The visible outer half of a toy robot's right shoulder must clamp the upper arm and close the joint. Take the shoulder's axis as zero, x along the arm, y up and z outward from the seam: the upper arm is a plate from z = -4 to 4 with 5 mm holes 11.3 mm from the axis at 45° and 225°, chamfered to 5.65 mm at both faces; it reaches 3.9 mm from their centres, and it leaves the joint between 28° above and 40° below x. The inner half is 34 mm across at the seam and has two screw wells that bear on the plate at z = -4, each with a socket 4.9 mm across that reaches to z = -5, and takes 2.3 x 8 mm tapping screws whose heads bear at z = -6.6; a trim pad's foot, 7 wide and 2.4 thick, lies across the seam at 113°. A child pushing 20 N at the fingertip puts 1.6 N m through the joint, and 100,000 are needed each year.

Screws from the hidden inner side keep the outside clean, so this half carries the threads. It is an ABS moulding with 1.5 mm walls, 34 mm across and 20.5 high, with an 11 mm radius round its domed end.

Two bosses do the work. Each has a shoulder at z = 4 that presses on the arm's plate. From there a 4.76 mm pin goes through the plate's hole and 0.8 mm on into the inner half's socket. Plate and both halves are thus located by the same two bosses. The pin ends 0.2 mm short of the socket's floor: at full length it could stop there first, and leave the plate loose. The shoulder alone would not surely clamp the plate: it is 5.8 mm across and the chamfered hole 5.65 mm, which leaves a ring 0.075 mm wide, less than the pin's 0.09 mm of play. Each boss's web therefore comes down to z = 4 as well and runs on 1 mm past the boss toward the shoulder's axis; the plate has about 10 mm² to bear on at each screw. The rim reaches the inner half just as these seats reach the plate, so the moulder cuts the seats' steel last, after the first shots, until the plate is tight with the seam closed. The torque loads each pin with 1,600 N mm / 22.6 mm = 71 N, about 5 MPa of shear in the plastic round the pilot hole. Webs tie the bosses to the wall.

Notches in the seam let the plate out and trap the pad's foot. Six round studs stand on the dome; the two on the x axis are cored from inside.

CAD program (OpenSCAD, mm):

```openscad
// Right outer shoulder.

$fn = 96;
eps = 0.01;

THIN = 1.5;
PIN_DRAFT = 0.6;
LEAD = 0.3;
PILOT_D = 1.8;
BOSS_D = 4.8;
SPIGOT = 1.0;
BARREL_R = 17;
DOME_R = 11;
DOME_TO = 20.5;
STUD_R = 2.8;
STUD_RING = 13.1;
STUD_TOP = 19.1;
STUD_ANGLES = [-48, 0, 48, 132, 180, 228];
PAD_ANGLE = 113;
PAD_PEG = [7, 2.4];
BARREL_SCREW_R = 11.3;
BARREL_SCREW_ANGLES = [45, 225];
SEAT_REACH = 3.9;  // the webs bear on the arm's plate that far from each screw, past the chamfer of its hole
YOKE_TOP = 10;
YOKE_LOW = -4;
WEB_T = 8;
ELBOW = [28.3, -11.5];
ELBOW_EYE_R = 5.8;
FOREARM_FROM = 22.5;

function polar(r, angle) = [r * cos(angle), r * sin(angle)];

// A turned body, r0 at its foot and r1 at its flat top, whose upper corner is rounded.
module domed(r0, foot, r1, top, radius) {
    lean = atan((r0 - r1) / (top - foot));
    centre = [r1 - radius * (1 - sin(lean)) / cos(lean), top - radius];
    steps = 24;
    rotate_extrude()
        polygon(concat(
            [[0, foot], [r0, foot]],
            [for (i = [0 : steps]) centre + polar(radius, lean + (90 - lean) * i / steps)],
            [[0, top]]
        ));
}

// d across at its tip, and wider by its draft toward its root.
module post(at, tip, root, d) {
    wide = d + 2 * abs(root - tip) * tan(PIN_DRAFT);
    translate([at.x, at.y, min(tip, root)])
        cylinder(h = abs(root - tip), d1 = root > tip ? d : wide, d2 = root > tip ? wide : d);
}

// A post with a lead-in.
module peg(at, tip, root, d) {
    translate(at)
        rotate_extrude()
            polygon([
                [0, tip], [d / 2 - LEAD, tip], [d / 2, tip + LEAD],
                [d / 2 + (root - tip) * tan(PIN_DRAFT), root], [0, root]
            ]);
}

// The drafted pilot of a screw, with a lead-in.
module bore(at, mouth, floor_z, d = PILOT_D) {
    taper = (floor_z - mouth) * tan(PIN_DRAFT);
    translate(at)
        rotate_extrude()
            polygon([
                [0, mouth - eps], [d / 2 + LEAD, mouth - eps], [d / 2 + LEAD, mouth],
                [d / 2, mouth + LEAD], [d / 2 - taper, floor_z], [0, floor_z]
            ]);
}

// Joins a boss fully to the wall that lies at that angle.
module web(at, angle, w, tip, root) {
    grow = 2 * (root - tip) * tan(PIN_DRAFT);
    translate(at)
        rotate(angle)
            translate([4.5, 0])
                hull() {
                    translate([0, 0, tip])
                        linear_extrude(eps) square([9, w], center = true);
                    translate([0, 0, root - eps])
                        linear_extrude(eps) square([9 + grow, w + grow], center = true);
                }
}

BARREL_SCREWS = [for (angle = BARREL_SCREW_ANGLES) polar(BARREL_SCREW_R, angle)];
BARREL_JOINT = -WEB_T / 2 - SPIGOT;
PIN_TIP = BARREL_JOINT + 0.2;  // clear of the socket's floor, so that the screw pulls on the plate

module barrel_body(inset = 0, foot = 0) {
    r = BARREL_R - inset;
    domed(r, foot, r - 0.5, DOME_TO - inset, DOME_R - inset);
}

module studs() {
    for (angle = STUD_ANGLES)
        translate(polar(STUD_RING, angle))
            domed(STUD_R + 0.2, DOME_TO - DOME_R, STUD_R, STUD_TOP, STUD_R - 0.1);
}

// The upper arm, where it passes through the barrel's wall.
module web_plate() {
    front = FOREARM_FROM - 0.1;
    low = ELBOW.y - ELBOW_EYE_R;
    polygon([
        [6, YOKE_TOP - 2], [front - 1.5, YOKE_TOP - 2], [front - 1.5, YOKE_LOW - 1],
        [FOREARM_FROM - 3, low], [8, -6]
    ]);
}

module barrel_notches() {
    top = WEB_T / 2 + 0.05;
    hull() {
        translate([0, 0, -eps])
            linear_extrude(eps) offset(delta = 0.1) web_plate();
        translate([0, 0, top - eps])
            linear_extrude(eps) offset(delta = 0.1 - top * tan(PIN_DRAFT)) web_plate();
    }
    rotate(PAD_ANGLE)
        translate([BARREL_R - 1, 0, -eps])
            linear_extrude((PAD_PEG[1] + 0.1) / 2 + eps)
                square([6, PAD_PEG[0] + 0.1], center = true);
}

module seats() {
    for (angle = BARREL_SCREW_ANGLES) {
        post(polar(BARREL_SCREW_R, angle), WEB_T / 2, DOME_TO, BOSS_D + 1);
        web(polar(BARREL_SCREW_R - SEAT_REACH, angle), angle, BOSS_D - 0.6, WEB_T / 2, DOME_TO);
    }
}

module right_outer_shoulder() {
    difference() {
        union() {
            difference() {
                union() {
                    barrel_body();
                    studs();
                }
                barrel_body(THIN, -eps);
                barrel_notches();
                for (angle = STUD_ANGLES)
                    if (angle % 180 == 0)
                        post(polar(STUD_RING, angle), STUD_TOP - 2.6, 0, 2.2);
            }
            // Bosses and ribs, ended in the wall of the barrel.
            intersection() {
                barrel_body(THIN / 2);
                seats();
            }
            for (at = BARREL_SCREWS)
                peg(at, PIN_TIP, WEB_T / 2 + eps, BOSS_D - 0.04);
        }
        for (at = BARREL_SCREWS)
            bore(at, PIN_TIP, DOME_TO - 6);
    }
}

right_outer_shoulder();
```
